The front cover of a driverless tractor weighs about 7 kg and is fixed by screws that one person has to start alone. Four small supports on its inner face, two at the front and two on the flanks, let it stand on a level steel ledge meanwhile. At each place the cover is flat 2 mm steel sheet, and the ledge's top lies 9 mm above its lower edge and begins right at the sheet. Somebody leaning on the cover may put 100 N on one support. The supports stay hidden, and are needed at a rate of 240 a year.

A flat tab does this job, with no bend and no hardware. It is cut from 3 mm DC01, which welds well to the cover's thin sheet, and goes through the coating line as part of it.

The tab is 40 mm wide along the weld and reaches 20 mm over the ledge. With 100 N at its very tip, the root carries 100 × 20 = 2,000 Nmm on a section modulus of 40 × 3² / 6 = 60 mm³, or 33 MPa. The cover's own 70 N, even on two tabs alone, is far less.

The two free corners are rounded to 6 mm, so they don't catch as the cover is pushed on. The welded edge stays straight, and one shape serves the front and both flanks. The weld runs along the tab's top side only, as a bead underneath would hold it off the ledge. That makes the bead the weakest place, since the ledge's push opens the joint from below. It runs the full 40 mm with a throat of 2 mm, so its section modulus is 40 × 2² / 6 = 27 mm³, and the same 2,000 Nmm put 75 MPa on it; DC01 yields at 140 MPa or more.

CAD program (build123d, mm):

```python
"""Cover rest. Lies on the ledge, and carries the front cover while its screws are out. The ledge's top is z = 0, 9 above the cover's lower edge; the welded edge is y = 0."""

from build123d import *

rest_size = (40, 20, 3)


def mirrored(corners):
    """The right half of an outline, completed by its left half."""
    return corners + [(-x, *rest) for x, *rest in corners[::-1]]


def outline(corners):
    """A polygon of (x, y) or (x, y, radius) corners."""
    with BuildSketch() as sketch:
        Polygon(*[corner[:2] for corner in corners], align=None)
        for x, y, *radius in corners:
            if radius:
                fillet(sketch.vertices().sort_by_distance((x, y, 0))[0], radius[0])
    return sketch.sketch


wide, deep, thick = rest_size
with BuildPart() as rest:
    extrude(outline(mirrored([(wide / 2, 0), (wide / 2, deep, 6)])), thick)

result = rest.part
```
